Twenty wheels on a small tracked vehicle each need a fixed axle standing out from a side plate. That makes 20,000 a year. Distances are from the plate's outer face.

- Plate: aluminium, 3 mm thick, with a 4.2 mm hole. At some places this is a slot 4.2 wide and up to 8 long, along which the axle is set and must then stay.
- Wheel: 22 mm wide, from 15.5 to 37.5. It turns on two ball bearings, bore 4 and width 4, flush with its two faces. Their inner rings are 5.6 mm across; the shields, out to 7.8, are set back 0.3.
- The wheel must come off for cleaning, and its retention must not squeeze the bearings.
- Worst load: 135 N across the axle at the wheel's middle, when the track jams.
- The wheel hides the axle's end while it is being fixed to the plate, so it must be held from the side.
- Indoor air, damp at times.

This is a cantilever, so its root and the step at the bearings decide it. The journal is 3.98 mm for a slip fit in the bearings. At its step the load acts 11 mm away: 135 x 11 / 6.2 = 240 MPa. Drawn free-cutting steel yields at about 400 MPa and turns quickly; nickel plating protects it.

Behind the journal the post is 6 mm thick. That shoulder meets the inner ring and clears the recessed shield. The journal is 22.2 mm long, 0.2 more than the wheel, so a small M2.5 screw in the end seats on the journal and leaves the bearings free.

The root is tapped M4 and drawn against the plate from behind. I turn the post from 8 mm hexagon bar and leave 3 mm of it as a foot. A spanner holds the foot from the side, and it spreads the wheel's moment over the plate, also where there is a slot.

The model, in CadQuery:

```python
"""Axle post."""

import math
import cadquery as cq

PLATE, SHEET = 3, 2.5  # the side plate; each of the wheel's two discs
LEAD_IN = 0.3
TRACK_STATION = 29.5  # the wheel's middle; this and WHEEL_IN are measured from the plate's inner face
WHEEL_SPAN = 17
WHEEL_W = WHEEL_SPAN + 2 * SHEET
WHEEL_IN = TRACK_STATION - WHEEL_W / 2
BEARING_BORE = 4
POST_D, JOURNAL_D, END_FLOAT = 6, BEARING_BORE - 0.02, 0.2  # the end screw seats on the journal, and never loads the bearings
FOOT_AF, FOOT_T = 8, 3  # a spanner holds the post here, and it spreads the wheel's moment over the side plate
POST_L = WHEEL_IN - PLATE
JOURNAL_L = WHEEL_W + END_FLOAT
POST_THREAD_L, JOURNAL_THREAD_L = 7, 7


def drill_point(d):
    return d / 2 / math.tan(math.radians(59))


def tapped_hole(d, pitch, depth):
    """A blind thread from z = 0 upward, with three pitches of drilled run-out and the point."""
    core, drilled = tap_drill(d, pitch), depth + 3 * pitch
    return (
        cq.Workplane("XZ")
        .polyline([(0, 0), (d / 2, 0), (d / 2, depth), (core / 2, depth), (core / 2, drilled), (0, drilled + drill_point(core))])
        .close()
        .revolve(360, (0, 0, 0), (0, 1, 0))
    )


def tap_drill(d, pitch):
    return round(d - pitch, 2)


root, tip = tapped_hole(4, 0.7, POST_THREAD_L), tapped_hole(2.5, 0.45, JOURNAL_THREAD_L)
post = (
    cq.Workplane("XY")
    .polygon(6, FOOT_AF / math.cos(math.radians(30)))
    .extrude(FOOT_T)
    .faces(">Z")
    .workplane()
    .circle(POST_D / 2)
    .extrude(POST_L - FOOT_T)
    .faces(">Z")
    .workplane()
    .circle(JOURNAL_D / 2)
    .extrude(JOURNAL_L)
    .faces(">Z")
    .edges()
    .chamfer(LEAD_IN)
    .cut(root)
    .cut(tip.rotate((0, 0, 0), (1, 0, 0), 180).translate((0, 0, POST_L + JOURNAL_L)))
)

result = post
```
